Two small free wheels carry the front of a toy robot. They are hidden in slots under its dummy tracks and sit on the ends of one common axle.

Datum: the axle's axis, with z = 0 at 0.3 mm outside the bearing's end face and z outward.
- The axle is steel, 2 mm in diameter, knurled at its end, and ends at z = 5.3. It turns in its bearings, so the wheel is fixed to it.
- The axle runs 8 mm above the floor.
- The slot gives room out to z = 8.
- The wheel must not rub on the bearing, and its place on the axle must not depend on the assembler's care.
- Load: up to 1.4 N standing, plus drops. No drive or braking.
- 200,000 a year, at the lowest cost.

An undriven wheel needs no grip, so it is plain ABS with no tyre: one piece, 16 mm across and 6.5 mm wide.

The bore is blind. It is 1.98 mm across and 5.3 mm deep, so the wheel is pressed on until the axle's end meets the floor of the bore. That sets the 0.3 mm gap to the bearing without a gauge. A lead-in at the mouth starts the axle straight, and the knurl bites into the bore to hold the wheel.

A solid disc of this width would sink and cool slowly. The wheel is therefore a hub, a rim and a 1.4 mm web on the bearing side. The rim is about 1.3 mm thick, ample for 1.4 N, and the hub is a little over 5 mm across, which leaves some 1.6 mm of wall round the press fit. The room between hub and rim opens outward, and hub and rim taper that way. The bore opens the other way, toward the bearing, and a short straight pin in the other mould half forms it, so the wheel still comes off a simple two-part mould.

CAD program (build123d, mm):

```python
"""Idler wheel."""

from build123d import *

SHAFT = 2
AXLE_HALF = 21.5
PRESS = 0.02  # on the plain shaft; the knurls stand 0.12 larger, so they bite in and still pass the bearings
IDLER_AT = (-22, 8)
WHEEL_W = 16.2
IDLER_WIDTH = 6.5


def turned(*points):
    """A body of revolution about z, from (r, z) points. A point with a third number is the middle of an arc."""
    with BuildPart() as body:
        with BuildSketch(Plane.XZ):
            with BuildLine():
                for k, point in enumerate(points):
                    if len(point) == 3:
                        ThreePointArc(points[k - 1], point[:2], points[(k + 1) % len(points)])
                    elif len(points[k - 1]) == 2:
                        Line(points[k - 1], point)
            make_face()
        revolve(axis=Axis.Z)
    return body.part


def blind_bore(d, depth):
    """A press seat with a lead-in, whose floor stops the shaft."""
    return turned((0, 0), (d / 2 + 0.2, 0), (d / 2, 0.3), (d / 2, depth), (0, depth))


r = IDLER_AT[1]
width = IDLER_WIDTH
flange = 0

rim = [(r + flange, 0), (r + flange - 0.05, 1), (r + 0.05, 1), (r - 0.05, width - 0.4)] if flange else [(r, 0), (r - 0.07, width - 0.4)]
with BuildPart() as wheel:
    add(turned((0, 0), *rim, (r - 0.35, width), (r - 1.3, width), (r - 1.45, 1.4), (2.7, 1.4), (2.55, width), (0, width)))
    add(blind_bore(SHAFT - PRESS, AXLE_HALF - WHEEL_W), mode=Mode.SUBTRACT)

result = wheel.part
```
